Background: a direct-drive propeller motor, whose outer bell spins on a central shaft. This part is the fixed core that joins bearings, stator and arm.

Heights are above the mounting deck.

- Deck: a 42.05 mm pilot hole, 2.5 deep, and four 6.6 mm holes on a 54 mm circle, screwed from below.
- Stator: bore 46.04 mm, underside at 32, four M4 screws from above on a 57 mm circle.
- Bearings: 17 × 35 × 10 mm, at 12 to 22 and 44 to 54. Their inner rings are clamped together over a spacer.
- A 1.5 mm wave spring loads the upper bearing. The bell runs at 54.6.
- Room under the stator: 92 mm diameter, shared with the cooling air.
- Loads: 540 N upward, 34.6 N m. It gets hot.
- 400 a year.

With the inner rings clamped together, only one outer ring may be fixed; heat would otherwise load the bearings against each other. The lower one is pressed into a 34.98 mm seat with retaining compound, under a shoulder that takes the 540 N, with a circlip groove below. Hot aluminium outgrows the steel ring: the 0.02 mm of press is gone after 0.02 / (35 × 11.6 × 10⁻⁶) = 49 K of warming, and from there the compound keeps the ring from turning. The upper one slides in a 35.01 mm seat on its wave spring. An O-ring groove there keeps the ring from creeping round.

The part is turned from 6061-T6, which carries heat away from the windings. Both seats share one axis with the 42 mm pilot and the 46 mm tower that centres the stator.

Under the stator a full flange would block the air. I mill it down to a 46.5 mm waist with four ribs, 12 mm wide. Each rib holds an M6 thread from below and an M4 from above. At full torque an M4 carries 34.6 / (4 × 0.0285) = 300 N.

The part in CadQuery (millimetres):

```python
"""Motor base. The mounting deck lies at z = 33, so heights above the deck are z - 33."""

from math import asin, cos, pi, sin
import cadquery as cq

PITCH = {2.5: 0.45, 3: 0.5, 4: 0.7, 5: 0.8, 6: 1, 8: 1.25}
LEAD_IN = 0.5
DECK_TOP = 33
STATOR_PCD = 57
BASE_D, BASE_SHOULDER, TOWER_D, BASE_PCD, BASE_PILOT, BASE_WAY = 68, 65, 46, 54, 42, 31
BASE_WAIST, BASE_RIB = 46.5, 12  # four ribs take the screws, and stand in the cooling air
BEARING_D = 35
BEARING_W = 10
BEARINGS = (45, 77)
BEARING_SEAT = BEARING_D - 0.02
BEARING_SLIDE = BEARING_D + 0.01
CIRCLIP_GROOVE = (37, BEARINGS[0] - 1.6, BEARINGS[0])
CREEP_GROOVE = (38, 81, 83.5)
WAVE_FITTED = 1.5
TOWER_TOP = BEARINGS[1] + BEARING_W
BASE_PROFILE = [(BEARING_D / 2 + LEAD_IN, DECK_TOP - 2), (BASE_PILOT / 2 - LEAD_IN, DECK_TOP - 2), (BASE_PILOT / 2, DECK_TOP - 2 + LEAD_IN), (BASE_PILOT / 2, DECK_TOP),
                (BASE_D / 2, DECK_TOP), (BASE_D / 2, BASE_SHOULDER), (TOWER_D / 2, BASE_SHOULDER), (TOWER_D / 2, TOWER_TOP - 1), (TOWER_D / 2 - 1, TOWER_TOP),
                (BEARING_D / 2 + LEAD_IN, TOWER_TOP), (BEARING_SLIDE / 2, TOWER_TOP - LEAD_IN), (BEARING_SLIDE / 2, BEARINGS[1] - WAVE_FITTED), (BASE_WAY / 2, BEARINGS[1] - WAVE_FITTED),
                (BASE_WAY / 2, BEARINGS[0] + BEARING_W), (BEARING_SEAT / 2, BEARINGS[0] + BEARING_W), (BEARING_SEAT / 2, DECK_TOP - 2 + LEAD_IN)]


def tap(body, plane, pcd, d, depth):
    """Four blind threads, with the core holes three pitches deeper."""
    pitch = PITCH[d]
    return (
        body.copyWorkplane(cq.Workplane(plane))
        .polarArray(pcd / 2, 45, 360, 4).hole(d, depth)
        .copyWorkplane(cq.Workplane(plane))
        .polarArray(pcd / 2, 45, 360, 4).hole(round(d - pitch, 1), depth + 3 * pitch)
    )


base = cq.Workplane("XZ").polyline(BASE_PROFILE).close().revolve(360, (0, 0, 0), (0, 1, 0))
for d, low, high in (CIRCLIP_GROOVE, CREEP_GROOVE):
    base = base.cut(cq.Workplane("XY", origin=(0, 0, low)).circle(d / 2).extrude(high - low))

# one bay, between the ribs at -45 and 45 degrees
corner = pi / 4 - asin(BASE_RIB / BASE_WAIST)
x, y = BASE_WAIST / 2 * cos(corner), BASE_WAIST / 2 * sin(corner)
bay = (
    cq.Workplane("XY", origin=(0, 0, DECK_TOP))
    .moveTo(x, y)
    .lineTo(x + BASE_D, y + BASE_D)
    .lineTo(x + BASE_D, -y - BASE_D)
    .lineTo(x, -y)
    .threePointArc((BASE_WAIST / 2, 0), (x, y))
    .close()
    .extrude(BASE_SHOULDER - DECK_TOP)
    .edges("|Z").edges("<X").fillet(6.5)
)
for k in range(4):
    base = base.cut(bay.rotate((0, 0, 0), (0, 0, 1), 90 * k))

base = tap(base, cq.Plane((0, 0, DECK_TOP), (1, 0, 0), (0, 0, -1)), BASE_PCD, 6, 13)
base = tap(base, cq.Plane((0, 0, BASE_SHOULDER), (1, 0, 0), (0, 0, 1)), STATOR_PCD, 4, 11)

result = base
```
